**Background:** In each of a microscope's two objective tubes, one lens slides along the vertical light axis to trim the focus. This part carries that lens.

Heights are measured up from the tube's lower lens seat, with the part at its lowest.

- Lens: 14.96 mm diameter, 2.5 mm thick at the edge, 3.3 mm at the centre, bonded in. Its flat side faces up, at 8.5 mm. Keep 13 mm clear for light.
- Guide: an 18 mm bore in anodised aluminium, free from 2 to 36.5 mm. It runs dry and must not jam.
- Drive: a 5 mm cross shaft, its axis 14 mm in front of the light axis at 10.5 mm, with a flat 1 mm from its centre. The part's 3 x 10 mm dowel pin rides on it through a 4 mm wide slot, from 10 to 17.5 mm. Travel 1.5 mm.
- Return spring above: 17 mm outside, 0.9 mm wire, 16 mm free, 0.46 N/mm, seated at 36.5 mm. Force 3 to 5 N throughout.
- Indoors, 20 to 24 °C.
- 120 a year.

The edge of the shaft's flat lifts the pin up to 14 + 2.3 = 16.3 mm off the sleeve's axis, so jamming decides the length. At 24 mm long, 23.7 mm of it guiding, it would jam only above a friction coefficient of 23.7/(2 × 16.3) = 0.73, more than brass on anodised aluminium gives when dry.

It is turned from brass C360. The outside, 17.96 mm, and the 15 mm lens seat are cut in one chucking, so the lens sits true to the sliding surface. The play of 0.04 mm lets it tip by about 0.1°.

The seat is 4 mm deep, which leaves the lens's crown 0.7 mm inside the end. Above it a 13 mm bore forms a 1 mm shoulder for the glass and passes the full beam. The lens is pushed up against this shoulder, and a bead of adhesive under its rim, on the 1.5 mm of seat left there, keeps it from dropping out. The bead must stay outside the clear 13 mm.

The pin's hole is reamed to 2.98 mm for a press fit, 8.5 mm from the lower end. There the wall is 2.48 mm, against 1.48 mm round the lens. Pressed flush with the bore, the pin stays out of the light and still reaches 2.5 mm past the shaft's axis.

The plain top end holds the spring at 8 mm: 0.46 × 8 = 3.7 N, rising to 4.4 N when lifted.

The model, in CadQuery:

```python
"""Lens cell, at its lowest. Heights count from the machine's deck: the tube's lower lens seat lies at 293.5. The front is -Y."""

import cadquery as cq

LIGHT_BORE = 18
BEAM_D = 15
CELL_Z = (298, 322)
CELL_BORE = 13
TRIM_FLAT = 1
TRIM_AT = (-14, 304)
PRESS, PLAY = 0.02, 0.04  # interference of the pin in its hole; play of this sleeve in the tube's bore, taken off the sleeve

CELL_PIN_Z = TRIM_AT[1] + TRIM_FLAT + 1.5

z0, z1 = CELL_Z
pin_hole = (
    cq.Workplane("XZ", origin=(0, 0, CELL_PIN_Z))
    .circle((3 - PRESS) / 2)
    .extrude(LIGHT_BORE)
)
cell = (
    cq.Workplane("XY", origin=(0, 0, z0))
    .circle((LIGHT_BORE - PLAY) / 2)
    .extrude(z1 - z0)
    .faces(">Z")
    .edges()
    .chamfer(0.3)
    .faces("<Z")
    .workplane()
    .cboreHole(CELL_BORE, BEAM_D, 4)
    .cut(pin_hole)
)

result = cell
```
